The base holds a robot arm's shoulder drive and houses its wiring; 1,200 a year, indoors. From the shoulder axis at floor level (x rearward, z up) it meets: M8 floor bolts at x −43/107, y ±75, and 6 mm dowels at x −43, y ±57; the drive at z 169, with a 134 mm flange, 100×5 mm spigot, eight M5 (from 22.5°) and a 4 mm pin (180°) on 120 mm, 60 mm square motor to z 44; M8 stops at x 88, y ±35 and an M32×1.5 hose fitting at x 112, at z 171; a 104×130 mm rear panel at x 140.5, z 85, six M4 at y ±47, z 30/85/140; a cable anchor at x 126.5, z 145.5, two M3 at y ±22; a 176×104×3 mm floor plate centred on x 42, six M3; an M4 earth lug. Loads: 160 N m tilting, 135 twisting.

A hollow, stiff body with seats on three sides suits a gravity die casting in A356 at 1,200 a year. The die parts in the middle plane, so the outside leans 1.2° to each side, and one sand core forms the room.

The walls are 6 mm, the deck 7 and the rear about 8, of which 6.5 mm remain behind the panel for its M4 threads. Under the drive a collar leaves 16 mm of metal for 10.5 mm of M5 thread. Its opening is 96 mm wide and passes the 60 mm motor, 82 mm across its rounded corners. The seat is milled 2 mm below the deck, with a 140 mm relief that clears the 134 mm flange.

Bosses 18 mm wide carry the stops' threads, 14 mm long. Two ribs on the rear wall hold the cable anchor. The earth lug gets its own faced boss over the floor opening, within reach from below. The foot is 10 mm thick at its edge, and 24 mm spot faces leave 9 mm under the bolts.

CAD program (CadQuery, mm):

```python
"""Base."""

import cadquery as cq
import math

PITCH = {4: 0.7, 5: 0.8}
CLEAR = {3: 3.4, 4: 4.5, 5: 5.5, 6: 6.6, 8: 9}


def circle(d, count, first=0, centre=(0, 0)):
    turns = [math.radians(first + 360 * k / count) for k in range(count)]
    return [(centre[0] + d / 2 * math.cos(t), centre[1] + d / 2 * math.sin(t)) for t in turns]


def pairs(*spots):
    return [(x, side * y) for x, y in spots for side in (1, -1)]


LEAD_IN = 0.5
SHEET = 2
LARGE_DOWEL = (4, 12)
REAM_STOCK = 0.2
REAM_ROOM = 2
FOOT_FRONT, BASE_REAR, FOOT_HALF, FOOT_HEIGHT, FOOT_CORNER = -58, 143, 86, 10, 8
BODY_FRONT, BODY_HALF, BODY_NOSE, BODY_CORNER, BODY_BLEND = -56, 62, 53, 5, 4
DECK, DECK_EDGE, COLLAR_D, COLLAR_FOOT, COLLAR_CONE, COLLAR_EDGE = 171, 3, 134, 150, 20, 6
BASE_DRAFT = 1.2  # from the middle plane, where the die parts
BASE_WALL, REAR_WALL, DECK_WALL = 6, 9, 7
FOOT_PITCH, FOOT_FIRST = 150, -43  # four M8 floor bolts on a 150 mm square
RING_SEAT = 169
RING_RELIEF = 140
RING_SPIGOT_D = 100
RING_SPIGOT_H = 5
RING_CIRCLE = 120
HOSE_X = 112
HOSE_THREAD = 32
FITTING_THREAD = 9
DECK_STOPS = pairs((88, 35))
DECK_STOP_DEPTH = 14
FLOOR_X = (-36, 120)
FLOOR_HALF = 42
FLOOR_CORNER = 15
FLOOR_LAP = 10
FLOOR_RECESS = 3.5
FLOOR_SCREWS = pairs((-15, 47), (42, 47), (100, 47))
PANEL_X, PANEL_Z, PANEL_SIZE, PANEL_LAP, PANEL_CORNER = 140.5, 85, (104, 130), 10, 6  # connector panel
PANEL_SCREWS = [(a, b) for a in (-47, 47) for b in (-55, 0, 55)]
ANCHOR_GAP = 12.5
BASE_LOOM_Z = DECK - FITTING_THREAD
BASE_ANCHOR_SCREWS, ANCHOR_RIB, ANCHOR_RIB_X = [(-22, -16.5), (22, -16.5)], 10, HOSE_X + ANCHOR_GAP + SHEET  # it lies on two ribs of the rear wall
BASE_EARTH, BASE_EARTH_Z, EARTH_BOSS, EARTH_SEAT, EARTH_STOCK = (95, -33), 21, (14, 11), 16, 1.5  # a boss over the floor opening with a bare, faced seat
FOOT_HOLES = pairs((FOOT_FIRST, FOOT_PITCH / 2), (FOOT_FIRST + FOOT_PITCH, FOOT_PITCH / 2))
DOWEL_HOLES = pairs((FOOT_FIRST, 57))  # 6 H7
RING_THREADS = circle(RING_CIRCLE, 8, 22.5)
RING_DOWEL = circle(RING_CIRCLE, 1, 180)
COUNTERSINK = {3: 6.7, 4: 9}  # ISO 10642


def slope(degrees):
    return math.tan(math.radians(degrees))


def rod(d, z0, z1, at=((0, 0),)):
    """Upright cylinders from z0 to z1."""
    return cq.Workplane(origin=(0, 0, z0)).pushPoints(list(at)).circle(d / 2).extrude(z1 - z0)


def lathe(profile):
    """Revolves an outline of (diameter, z) about an upright axis."""
    return cq.Workplane("XZ").polyline([(d / 2, z) for d, z in profile]).close().revolve(360, (0, 0, 0), (0, 1, 0))


def slab(x, y, z, corner, along="|Z"):
    """A block between two values each of x, y and z, with four rounded edges."""
    block = cq.Workplane(origin=(x[0], y[0], z[0])).box(x[1] - x[0], y[1] - y[0], z[1] - z[0], centered=False)
    return block.edges(along).fillet(corner)


def blind(d, full, core, drilled, z, at):
    """Blind threads or dowel holes; each ends in the drill that came before it, and that drill's point."""
    tip = core / 2 * slope(20)
    tool = lathe([(0, 0), (d, 0), (d, -full), (core, -full), (core, -drilled), (0, -drilled - tip)]).val()
    return cq.Workplane().newObject([tool.moved(cq.Location(cq.Vector(x, y, z))) for x, y in at])


def base_skin():
    """Foot, body with its round front and boxy rear, and the collar under the shoulder ring."""
    lean = slope(BASE_DRAFT)

    def plan(front, rear, half, front_r, rear_r):
        points = [
            (front, 0),
            (front + half * lean, -half),
            (rear - half * lean, -half),
            (rear, 0),
            (rear - half * lean, half),
            (front + half * lean, half),
        ]
        outline = cq.Wire.makePolygon([cq.Vector(x, y, 0) for x, y in points], close=True)
        outline = outline.fillet2D(front_r, [v for v in outline.Vertices() if abs(v.Y) > 1 and v.X < 0])
        outline = outline.fillet2D(rear_r, [v for v in outline.Vertices() if abs(v.Y) > half - 0.01 and v.X > rear / 2])
        return cq.Workplane(outline).toPending()

    def under_collar(edge):
        box = edge.BoundingBox()
        return COLLAR_FOOT - COLLAR_CONE < box.zmin < DECK - 1 and box.ymax > 1 and edge.geomType() != "CIRCLE"

    def round_foot(edge):
        box = edge.BoundingBox()
        return FOOT_HEIGHT < box.zmin and box.zmax < 2 * FOOT_HEIGHT and box.ylen > 1

    collar = lathe([
        (0, COLLAR_FOOT - COLLAR_CONE),
        (COLLAR_D - 2 * COLLAR_CONE, COLLAR_FOOT - COLLAR_CONE),
        (COLLAR_D, COLLAR_FOOT),
        (COLLAR_D, DECK),
        (0, DECK),
    ])
    collar = collar.edges("%CIRCLE").filter(lambda e: abs(e.Center().z - COLLAR_FOOT) < 1).fillet(COLLAR_EDGE)

    # each half of the die forms one side of the collar's blend
    side = cq.Workplane().box(4 * BASE_REAR, 2 * FOOT_HALF, 3 * DECK, centered=(True, False, True))
    skin = (
        plan(BODY_FRONT, BASE_REAR - 0.5, BODY_HALF, BODY_NOSE, BODY_CORNER)
        .extrude(DECK)
        .union(collar)
        .intersect(side)
    )
    skin = skin.edges().filter(under_collar).fillet(BODY_BLEND)
    skin = skin.mirror("XZ", union=True)
    skin = skin.edges(">Z").fillet(DECK_EDGE)

    reach = FOOT_HALF + 10
    foot = (
        cq.Workplane("YZ")
        .polyline([
            (-reach, 0),
            (reach, 0),
            (reach, FOOT_HEIGHT - 10 * lean),
            (0, FOOT_HEIGHT + FOOT_HALF * lean),
            (-reach, FOOT_HEIGHT - 10 * lean),
        ])
        .close()
        .extrude(2 * BASE_REAR, both=True)
    )
    skin = skin.union(foot)
    skin = skin.edges().filter(round_foot).fillet(BODY_BLEND)

    # trims the foot to its outline
    trim = (
        cq.Workplane()
        .rect(5 * BASE_REAR, 3 * reach)
        .extrude(2 * FOOT_HEIGHT)
        .cut(plan(FOOT_FRONT, BASE_REAR, FOOT_HALF, FOOT_CORNER, FOOT_CORNER).extrude(2 * FOOT_HEIGHT))
    )
    return skin.cut(trim)


def base_room():
    """The hollow of the base, with the collar, the stop bosses, the loom anchor's ribs and the earth boss standing into it, and its three openings."""
    ceiling, half = DECK - DECK_WALL, BODY_HALF - BASE_WALL
    front, floor = BODY_FRONT + BASE_WALL, FOOT_HEIGHT + 1
    room = (
        cq.Workplane(origin=(front, -half, floor))
        .box(BASE_REAR - REAR_WALL - front, 2 * half, ceiling - floor, centered=False)
        .edges("|Z and <X").fillet(BODY_NOSE - BASE_WALL)
        .edges("|Z and >X").fillet(3)
        .faces("|Z").edges().fillet(2.5)
    )
    room = room.cut(rod(COLLAR_D, COLLAR_FOOT + 3, DECK))

    # drafted bosses, wider at the root
    for x, y in DECK_STOPS:
        boss = cq.Solid.makeCone(
            9, 9 + DECK_STOP_DEPTH * slope(5), DECK_STOP_DEPTH, cq.Vector(x, y, DECK - DECK_STOP_DEPTH), cq.Vector(0, 0, 1)
        )
        room = room.cut(cq.Workplane(obj=boss))

    for a, b in BASE_ANCHOR_SCREWS:
        low = BASE_LOOM_Z + b
        rib = (
            cq.Workplane("YZ", origin=(ANCHOR_RIB_X, 0, 0))
            .center(a, (low + DECK) / 2)
            .slot2D(DECK - low + ANCHOR_RIB, ANCHOR_RIB, 90)
            .extrude(PANEL_X - ANCHOR_RIB_X)
        )
        room = room.cut(rib)

    (x, y), (wide, high) = BASE_EARTH, EARTH_BOSS
    room = room.cut(slab((x - wide / 2, x + wide / 2), (-BODY_HALF, y + wide / 2), (BASE_EARTH_Z - EARTH_STOCK, BASE_EARTH_Z + high), 5))

    across, up = PANEL_SIZE[0] / 2 - PANEL_LAP, PANEL_SIZE[1] / 2 - PANEL_LAP
    return (
        room.union(rod(RING_SPIGOT_D - 4, COLLAR_FOOT, DECK + 25))
        .union(slab(FLOOR_X, (-FLOOR_HALF, FLOOR_HALF), (-25, FOOT_HEIGHT + 2), FLOOR_CORNER))
        .union(slab((BASE_REAR - 2 * REAR_WALL, BASE_REAR + 25), (-across, across), (PANEL_Z - up, PANEL_Z + up), PANEL_CORNER, "|X"))
    )


def floor_recess(play=0.0):
    lap = FLOOR_LAP + play
    return slab((FLOOR_X[0] - lap, FLOOR_X[1] + lap), (-FLOOR_HALF - lap, FLOOR_HALF + lap), (0, FLOOR_RECESS), FLOOR_CORNER + lap)


def panel_recess(play=0.0):
    across, up = PANEL_SIZE[0] / 2 + play, PANEL_SIZE[1] / 2 + play
    return slab((PANEL_X, PANEL_X + 5), (-across, across), (PANEL_Z - up, PANEL_Z + up), PANEL_CORNER + play, "|X")


base = base_skin().cut(base_room())

# seat of the shoulder ring, a bore with a lead-in at its mouth
base = base.cut(rod(RING_RELIEF, RING_SEAT, DECK))
base = base.cut(lathe([
    (0, RING_SEAT + 1),
    (RING_SPIGOT_D + 2 * LEAD_IN, RING_SEAT + 1),
    (RING_SPIGOT_D + 2 * LEAD_IN, RING_SEAT),
    (RING_SPIGOT_D, RING_SEAT - LEAD_IN),
    (RING_SPIGOT_D, RING_SEAT - RING_SPIGOT_H - 2),
    (0, RING_SEAT - RING_SPIGOT_H - 2),
]))

base = base.cut(floor_recess(0.5)).cut(panel_recess(1))
base = base.cut(rod(EARTH_SEAT, BASE_EARTH_Z - EARTH_STOCK, BASE_EARTH_Z, [BASE_EARTH]))

# floor bolts and dowels
base = base.cut(rod(CLEAR[8], 0, FOOT_HEIGHT + 2, FOOT_HOLES))
base = base.cut(rod(24, FOOT_HEIGHT - 1, FOOT_HEIGHT + 5, FOOT_HOLES))
base = base.cut(rod(6, 0, FOOT_HEIGHT + 3, DOWEL_HOLES))

# ring threads, and a blind H7 hole that takes half of a dowel pin
base = base.cut(blind(5, 10.5, 5 - PITCH[5], 10.5 + 3 * PITCH[5], RING_SEAT, RING_THREADS))
pin, pin_depth = LARGE_DOWEL[0], LARGE_DOWEL[1] / 2
pin_core = pin - REAM_STOCK
base = base.cut(blind(pin, pin_depth, pin_core, pin_depth + REAM_ROOM - pin_core / 2 * slope(20), RING_SEAT, RING_DOWEL))

# tapped through holes
base = base.cut(rod(8, DECK - DECK_STOP_DEPTH, DECK, DECK_STOPS))
base = base.cut(rod(HOSE_THREAD, DECK - DECK_WALL, DECK, [(HOSE_X, 0)]))
base = base.cut(rod(3, FLOOR_RECESS, FOOT_HEIGHT + 1, FLOOR_SCREWS))
base = base.cut(
    cq.Workplane("YZ", origin=(BASE_REAR - REAR_WALL, 0, PANEL_Z))
    .pushPoints(PANEL_SCREWS)
    .circle(4 / 2)
    .extrude(PANEL_X - BASE_REAR + REAR_WALL)
)
base = base.cut(rod(4, BASE_EARTH_Z, BASE_EARTH_Z + EARTH_BOSS[1], [BASE_EARTH]))

# countersunk, under the connector panel
base = (
    base.copyWorkplane(cq.Workplane("YZ", origin=(PANEL_X, 0, BASE_LOOM_Z)))
    .pushPoints(BASE_ANCHOR_SCREWS)
    .cskHole(CLEAR[3], COUNTERSINK[3], 90, depth=PANEL_X - ANCHOR_RIB_X)
)

result = base
```
